In a press slide, a castor wheel 60 mm in diameter and 18 mm wide falls down an open-fronted channel, 62 mm wide and 11 mm deep, into a cradle, and this part closes the channel's front above the cradle. Measured from the seated wheel's axle, the slide ends 104 mm up and has M5 threads in its front at 38 mm to each side, 60 and 94 mm up; two 16 mm guide rods stand out of that front at 58 mm to each side, 78 mm up. When the slide is forward, a fixed rail passes below with its top 40 mm above the axle, and an equal slide comes from the other side to a middle plane 17 mm ahead of the threaded front; eight are needed a year.

The channel is 11 mm deep and the wheel 18 mm wide, so the cover must add depth as well as close it. I mill a pocket 62 mm wide and 8 mm deep into its back, which makes a 19 mm channel with 1 mm of play.

The cover is 14 mm thick, which leaves a 6 mm front wall and stops 3 mm short of the middle plane. Two slides therefore stop with 6 mm between them. It is 92 mm wide, 4 mm clear of each guide rod. Its lower edge is 42 mm above the axle, so it clears the rail by 2 mm and leaves the seated wheel free to go forward.

Four M5 heads are sunk in the 15 mm lands beside the pocket, so nothing stands out in front. The load is only a falling wheel, so aluminium serves, anodised black.

The model, in OpenSCAD:

```openscad
// Slide cover.

$fn = 96;

CLEAR = 5.5;
COUNTERBORE = [10, 5.5];  // diameter, depth

WHEEL_D = 60;
SLIDE_LIP = 11;
SLIDE_TOP = 104;
SLIDE_COVER_SCREWS = [for (x = [-38, 38], y = [60, 94]) [x, y]];
COVER_Y = 42;
SLIDE_CHANNEL = 19;
CHANNEL_HALF = WHEEL_D / 2 + 1;

COVER_W = 92;
COVER_T = 14;
eps = 0.01;

module block(x0, x1, y0, y1, z0, z1) {
    translate([x0, y0, z0])
        cube([x1 - x0, y1 - y0, z1 - z0]);
}

// A screw hole up from z = 0, with its head sunk in the underside.
module counterbored(depth) {
    translate([0, 0, -eps]) {
        cylinder(d = COUNTERBORE[0], h = COUNTERBORE[1] + eps);
        cylinder(d = CLEAR, h = depth + 2 * eps);
    }
}

module cover() {
    difference() {
        block(-COVER_W / 2, COVER_W / 2, COVER_Y, SLIDE_TOP, 0, COVER_T);
        block(-CHANNEL_HALF, CHANNEL_HALF, COVER_Y - eps, SLIDE_TOP + eps,
              COVER_T - (SLIDE_CHANNEL - SLIDE_LIP), COVER_T + eps);
        for (p = SLIDE_COVER_SCREWS)
            translate(p) counterbored(COVER_T);
    }
}

cover();
```
